When heavy flasks swirl fast, the shaker's platform tries to lift off its bearings at one corner. Design the part that holds it down; each of the five bearings gets one, which makes 2,000 a year.

The bearings sit in a 12 mm aluminium carrier, open downwards, with their lower faces flush with its underside. Each is 32 mm across, and its inner ring, 20.4 mm across, turns against the outer one. A 19 mm crank pin comes up from below. The middle bearing sits directly in the carrier. The other four sit in soft cushions in 40 mm pockets and must be free to shift by 0.2 mm.

At 550 rpm, 7 kg of flasks pull with 290 N about 70 mm above the bearings: 290 × 70 / 424 = 48 N of lift at one corner, less 27 N of weight, leaves 21 N. Under the middle bearing a counterweight turns 6 mm below the carrier. The air is warm and damp, and spills and detergent can reach the place.

A flat ring under the bearing is enough for 21 N. I cut it by laser from 2 mm stainless 304, which needs no coating in damp air and detergent.

The 28 mm opening leaves a lip of 2 mm under the bearing's outer ring. It stays 3.8 mm clear of the turning inner ring and 4.5 mm clear of the crank pin.

Three M4 screws hold it, on a radius of 24.5 mm. That leaves 2.5 mm of aluminium between each thread and the 40 mm pocket. An outside diameter of 58 mm puts 2.25 mm of steel outside the 4.5 mm holes. The ring bears on the carrier round the pocket, so a cushioned bearing can still shift on it. One size therefore serves all five places.

Height is short over the counterweight: 2 mm of ring and a 2.2 mm button head use 4.2 of the 6 mm.

The model, in CadQuery:

```python
"""Bearing retainer."""

from math import cos, radians, sin
import cadquery as cq

SHEET = 2
RETAINER, RETAINER_BOLTS = (58, 28), [(24.5 * cos(radians(a)), 24.5 * sin(radians(a))) for a in (90, 210, 330)]


def make_retainer():
    outer, inner = RETAINER
    return (
        cq.Workplane("XY")
        .circle(outer / 2)
        .circle(inner / 2)
        .extrude(SHEET)
        .pushPoints(RETAINER_BOLTS)
        .circle(4.5 / 2)
        .cutThruAll()
    )


result = make_retainer()
```
